- Holds the still side of a robot's shoulder reducer to the turret's cheek and closes the grease room. Heights are from the cheek's outer face, outward positive.
- Cheek: 400 mm bore, sixteen M8 tapped holes on 424 mm.
- Reducer's still face: at −10 mm, 280 mm across, twelve M16 tapped holes on 220 mm. Its own bearings fix its axis, which may lie slightly off the cheek's.
- Reducer's turning case: 325 mm across, from −28 to −70 mm; a 325 x 365 x 16 seal runs on it.
- Motor plate: 272 mm across, 16 mm thick, outer face at +40 mm, four M8 screws on 156 mm. An input gear of 55 mm passes the centre.
- A rod sweeps past at +69 mm.
- Grease is filled, vented and drained here by M16x1.5 plugs with 3 mm heads.
- Torque: 11,000 N m peak, both ways.
- 400 a year.

The cover has to follow the reducer's axis and still pass 11,000 N m to the cheek. Its spigot is 399.8 mm across, so it floats in the bore while the screws go in. Friction under sixteen M8 screws is too near the peak to trust. Four 12 mm dowels on the same 424 mm circle, reamed through the cover into the cheek, take it alone: 11,000 / (4 x 0.212) = 13 kN each, 115 MPa in shear.

I cast it in ductile iron in sand, as a round body with a hollow ring for grease. A 34 mm web joins the reducer's face to the motor plate's seat, with the M16 heads sunk in it. O-ring grooves lie inside and outside those screws. The spigot runs 46 mm in and carries the seal in its end.

The outside domes to 61 mm round the motor. Three plug bosses end at 63 mm, so the heads pass the rod with 3 mm to spare.

The part in build123d (millimetres):

```python
"""Shoulder cover."""

import functools
import math
from build123d import *

DRAFT_ANGLE = 1.1
DRAFT = math.tan(math.radians(DRAFT_ANGLE))
LARGE_FIT = 0.2  # of a large pilot that need not run true
GROOVE_WIDE, GROOVE_DEEP = 4, 2.3  # for an O-ring of 3 mm cord, squeezed 23%
LEAD = 0.8  # lead-in of bores and shafts
PITCH = {3: 0.5, 4: 0.7, 5: 0.8, 6: 1, 8: 1.25, 10: 1.5, 12: 1.75, 16: 2}
TAP_DRILL = {3: 2.5, 4: 3.3, 5: 4.2, 6: 5, 8: 6.8, 10: 8.5, 12: 10.2, 16: 14}
CLEAR = {3: 3.4, 4: 4.5, 5: 5.5, 6: 6.6, 8: 9, 10: 11, 12: 13.5, 16: 17.5, 24: 26}
SINK = 2.24  # ISO 10642 head over thread diameter


def up(x=0, y=0, z=0):
    """A place on a face that looks up; down likewise."""
    return Location((x, y, z))


def down(x=0, y=0, z=0):
    return Location((x, y, z), (180, 0, 0))


def polar(r, angle):
    return r * math.cos(math.radians(angle)), r * math.sin(math.radians(angle))


def box(x0, y0, x1, y1, r=0):
    return [(x0, y0, r), (x1, y0, r), (x1, y1, r), (x0, y1, r)]


def ring(at, count, circle, start=0):
    """Places evenly spaced on a pitch circle."""
    return [at * Pos(*polar(circle / 2, start + 360 * k / count)) for k in range(count)]


DOWEL = (12, 65)
PLUG = (16, 1.5, 12, 21, 8)
CASE_D = 325
CARRIER_D, CARRIER_SCREWS = 280, (12, 220, 15)
COVER_SCREWS = (16, 424, 11.25)
COVER_DOWELS = (4, 424, 45)
COVER_R, COVER_DOME_R, COVER_RIM, COVER_TOP, COVER_ROOM, SPIGOT, SPIGOT_R, CARRIER_Z = 226, 202, 40, 61, 39, 46, 200 - LARGE_FIT / 2, -10  # the rear rod passes over the dome and its plugs
COVER_RIM_R = 221
MOTOR_PLATE_D, MOTOR_PLATE_T, MOTOR_PLATE_SCREWS, MOTOR_PLATE_TAP = 272, 16, (4, 156, 0), (8, 18)
PLATE_SEAT_Z, COVER_HOLE_R = COVER_RIM - MOTOR_PLATE_T, 45
CASE_SEAL = (CASE_D, 365, 16)
COVER_SEAL_BORE = [(CASE_SEAL[1], CASE_SEAL[2])]
CARRIER_HOLE = [(26, 17), (CLEAR[16], PLATE_SEAT_Z - CARRIER_Z)]
CARRIER_O_RINGS = (150, 255)  # inside and outside the carrier's screws
COVER_PLUGS, PLUG_BOSS_R = [up(*polar(168, angle), COVER_TOP + 2) for angle in (90, 135, 270)], 19


def arcs(corners):
    """An anticlockwise outline as arcs (centre, signed radius, first and last outward angle); tangents join them."""
    hubs = [c[2] if len(c) > 3 else 0 for c in corners]
    normals = [math.atan2(b[1] - a[1], b[0] - a[0]) - math.acos((ra - rb) / math.dist(a[:2], b[:2]))
               for a, b, ra, rb in zip(corners, corners[1:] + corners[:1], hubs, hubs[1:] + hubs[:1])]
    found = []
    for corner, hub, first, last in zip(corners, hubs, normals[-1:] + normals, normals):
        turn = (last - first + math.pi) % math.tau - math.pi
        if hub:
            found.append((Vector(*corner[:2]), hub, first, first + (turn % math.tau if hub > 0 else -(-turn % math.tau))))
        else:
            r, middle = math.copysign(corner[2] if len(corner) > 2 else 0, turn), first + turn / 2
            found.append((Vector(*corner[:2]) - Vector(math.cos(middle), math.sin(middle)) * (r / math.cos(turn / 2)), r, first, first + turn))
    return found


def outline(corners, inset=0):
    """The face inside an outline. A corner that the inset would use up keeps a small radius."""
    runs = []
    for centre, r, first, last in arcs(corners):
        middle, left = (first + last) / 2, r - inset
        kept = math.copysign(max(left * math.copysign(1, r), 1), r) if r else 0
        centre += Vector(math.cos(middle), math.sin(middle)) * ((left - kept) / math.cos((last - first) / 2))
        runs.append([centre + Vector(math.cos(t), math.sin(t)) * kept for t in (first, middle, last)])
    edges = []
    for run, following in zip(runs, runs[1:] + runs[:1]):
        if (run[0] - run[2]).length > 1e-6:
            edges.append(Edge.make_three_point_arc(*run))
        edges.append(Edge.make_line(run[2], following[0]))
    return Face(Wire(edges))


def section(points):
    """A half section (radius, height, corner radius if any), to be turned about z."""
    return Plane.XZ * outline(points)


def turned(points):
    return Solid.revolve(section(points), 360, Axis.Z)


def boss(at, r, height, edge=0, stock=0):
    """A drafted round boss that ends at a place. With stock it stands higher, and its edge is left for the cutter."""
    return at * turned([(0, -height), (r + height * DRAFT, -height), (r - stock * DRAFT, stock, 0 if stock else edge), (0, stock)])


class Bore(BasePartObject):
    """Steps (diameter, depth) sunk into a face, with a lead-in at the mouth."""

    def __init__(self, steps, lead=LEAD, above=0):
        points, top = [(0, above), (steps[0][0] / 2 + lead, above)] + [(steps[0][0] / 2 + lead, 0)] * bool(above and lead), -lead
        for d, depth in steps:
            points += [(d / 2, top), (d / 2, -depth)]
            top = -depth
        super().__init__(turned(list(dict.fromkeys([*points, (0, top)]))[::-1]), mode=Mode.SUBTRACT)


class Groove(BasePartObject):
    """A groove in a face for an O-ring of that bore."""

    def __init__(self, bore):
        super().__init__(turned(box(bore / 2, -GROOVE_DEEP, bore / 2 + GROOVE_WIDE, 0)), mode=Mode.SUBTRACT)


def drill_depth(m, depth):
    return depth + 2 * PITCH[m]


class Tapped(BasePartObject):
    """A blind tapped hole, with the end of its drilled hole."""

    def __init__(self, m, depth):
        r, end = TAP_DRILL[m] / 2, drill_depth(m, depth)
        super().__init__(turned([(0, -end - r * math.tan(math.radians(20))), (r, -end), (r, -depth), (m / 2, -depth), (m / 2, 0), (0, 0)]), mode=Mode.SUBTRACT)


class Drilled(BasePartObject):
    """A plain hole; with m, countersunk for that ISO 10642 screw."""

    def __init__(self, d, depth, m=0):
        mouth = [(d / 2, (d - SINK * m) / 2), (SINK * m / 2, 0)] if m else [(d / 2, 0)]
        super().__init__(turned([(0, -depth), (d / 2, -depth), *mouth, (0, 0)]), mode=Mode.SUBTRACT)


@functools.cache
def shoulder_cover_blank(stock=0):
    s = stock
    with BuildPart() as cover:
        revolve(section([(COVER_HOLE_R + 13, CARRIER_Z + 6, 2), (COVER_HOLE_R + 14, CARRIER_Z - s), (CARRIER_D / 2 - 2 * s, CARRIER_Z - s), (CARRIER_D / 2 - 2 * s + s / 8, CARRIER_Z - 5), (148, CARRIER_Z - 5, 2), (150, COVER_ROOM, 10), (176, COVER_ROOM, 10),
                         (178, -SPIGOT - s), (SPIGOT_R + s, -SPIGOT - s), (SPIGOT_R + 1.4 * s, -s), (COVER_R, -s), (COVER_R - 0.55, 24, 1.5), (COVER_RIM_R + 0.5, 25), (COVER_RIM_R, COVER_RIM + s), (COVER_DOME_R, COVER_RIM + s), (COVER_DOME_R - 0.1, COVER_RIM + 4),
                         (COVER_DOME_R - 14, COVER_TOP, 24), (143, COVER_TOP, 4), (MOTOR_PLATE_D / 2 + 2, COVER_RIM + 2), (MOTOR_PLATE_D / 2 - s, COVER_RIM + 2), (MOTOR_PLATE_D / 2 - 1.2 * s, PLATE_SEAT_Z + s), (COVER_HOLE_R + 3, PLATE_SEAT_Z + s), (COVER_HOLE_R, 0), (COVER_HOLE_R + 0.2, CARRIER_Z + 6)]), axis=Axis.Z)
        add([boss(place, PLUG_BOSS_R, 14, stock=stock) for place in COVER_PLUGS])
    return cover.part


with BuildPart() as cover:
    add(shoulder_cover_blank())
    with Locations(down(z=-SPIGOT)):
        Bore(COVER_SEAL_BORE)
    revolve(section([(SPIGOT_R - LEAD, -SPIGOT), (SPIGOT_R + 1, -SPIGOT), (SPIGOT_R + 1, 1 + LEAD - SPIGOT)]), axis=Axis.Z, mode=Mode.SUBTRACT)  # lead-in
    with Locations(*ring(up(z=COVER_RIM), *COVER_SCREWS)):
        Drilled(CLEAR[8], COVER_RIM)
    with Locations(*ring(up(z=PLATE_SEAT_Z), *CARRIER_SCREWS)):
        Bore(CARRIER_HOLE, lead=0)
    with Locations(*ring(up(z=PLATE_SEAT_Z), *MOTOR_PLATE_SCREWS)):
        Tapped(*MOTOR_PLATE_TAP)
    with Locations(*COVER_PLUGS):
        Drilled(PLUG[0], 36)
    with Locations(*ring(up(z=COVER_RIM), *COVER_DOWELS)):
        Drilled(DOWEL[0], COVER_RIM)
    with Locations(down(z=CARRIER_Z)):
        for bore in CARRIER_O_RINGS:
            Groove(bore)

result = cover.part
```
